Power, signals and gas enter a welding robot through one plate that closes the opening at the back of its base. Positions are (y, z) in mm from the base's midline and underside.
- Opening: y ±95, z 24 to 135. Around it are six M5 threads at y ±102, z 28, 80 and 132. The machined face is at least 224 wide.
- Two connectors centred at (−72, 80) and (−20, 80): body 34 × 78 through a 35 × 82 window, four M4 screws each, spaced 32 × 103. The first brings 220 V, and its screws earth the plate.
- Welding socket, 24 mm shank, at (26, 44).
- Two hose unions, 16 mm shanks, at (19, 82) and (47, 75).
- Inside: four standoffs with 4.2 mm shanks at y 33 and 87, z 93 and 127; a battery on two M3 screws at (77, 34) and (77, 74).
- Plugs are pulled by hand. Spatter and dust outside.
- 400 a year; no loose nuts for the connectors or battery.

Nothing here carries more than a hand's pull, so ordinary DC01 sheet will do, and the thickness comes from the threads. With 4 mm, an M4 screw gets nearly six turns and the battery's M3, which goes 3 mm in, six. Connectors and battery then screw straight into the plate without nuts.

The plate is 216 × 126 mm. That covers the opening by 13 mm at each side and leaves 6 mm from the M5 hole centres to the edge.

A laser cuts the outline, the two rectangular windows and the round holes in one pass, so the many cutouts need no tooling. The windows have 2 mm corners. Holes for the socket and unions are 0.4 mm over their shanks.

The small threads and the 4.2 mm standoff holes are drilled in a jig, since a pressed standoff needs a truer hole than the laser leaves. Tumbling takes off the burrs before powder coating. Plugs keep the powder out of the ten threads and the four standoff holes: the standoffs still press in, and the connectors' screws meet bare steel and earth the plate.

The part in FreeCAD (millimetres):

```python
"""Connector plate. x and y are the base's y and z, from its midline and underside; z = 0 is the outer face, and z = 4 lies against the base."""

import FreeCAD as App
import Part
from FreeCAD import Vector


def grid(us, vs):
    return [(u, v) for u in us for v in vs]


def prism(u0, u1, v0, v1, r, height):
    """Box on z = 0 with rounded upright edges."""
    box = Part.makeBox(u1 - u0, v1 - v0, height, Vector(u0, v0, 0))
    upright = [e for e in box.Edges if e.BoundBox.ZLength > height / 2]
    return box.makeFillet(r, upright)


PANEL, PANEL_T = (-108, 108, 17, 143, 6), 4
PANEL_SCREWS = grid((-102, 102), (28, 80, 132))
CONNECTORS, CONNECTOR_Z, CONNECTOR_CUTOUT, CONNECTOR_HOLES = (-72, -20), 80, (35, 82), (32, 103)  # size 16B bulkhead
CONNECTOR_SCREWS = [(y + u, CONNECTOR_Z + v) for y in CONNECTORS for u, v in grid(*[(-h / 2, h / 2) for h in CONNECTOR_HOLES])]
WELD_SOCKET, WELD_SOCKET_D = (26, 44), 24
COUPLINGS = [(19, 82), (47, 75)]
COUPLING_D = 16
BOARD_HOLES, BOARD_CENTRE = grid((-27, 27), (-17, 17)), (60, 110)
BOARD_SCREWS = [(BOARD_CENTRE[0] + u, BOARD_CENTRE[1] + v) for u, v in BOARD_HOLES]
BATTERY_CENTRE = (77, 54)
BATTERY_SCREWS = [(BATTERY_CENTRE[0], BATTERY_CENTRE[1] + v) for v in (-20, 20)]

# (points, diameter)
HOLES = [
    (PANEL_SCREWS, 5.5),  # M5 clearance
    ([WELD_SOCKET], WELD_SOCKET_D + 0.4),
    (COUPLINGS, COUPLING_D + 0.4),
    (CONNECTOR_SCREWS, 4),  # M4 taps
    (BATTERY_SCREWS, 3),  # M3 taps
    (BOARD_SCREWS, 4.2),  # standoffs
]

cutouts = []
for y in CONNECTORS:
    window = prism(y - CONNECTOR_CUTOUT[0] / 2, y + CONNECTOR_CUTOUT[0] / 2,
                   CONNECTOR_Z - CONNECTOR_CUTOUT[1] / 2, CONNECTOR_Z + CONNECTOR_CUTOUT[1] / 2, 2, PANEL_T + 2)
    cutouts.append(window.translated(Vector(0, 0, -1)))

for points, d in HOLES:
    for u, v in points:
        cutouts.append(Part.makeCylinder(d / 2, PANEL_T + 2, Vector(u, v, -1)))

result = prism(*PANEL, PANEL_T).cut(cutouts)
Part.show(result)
```
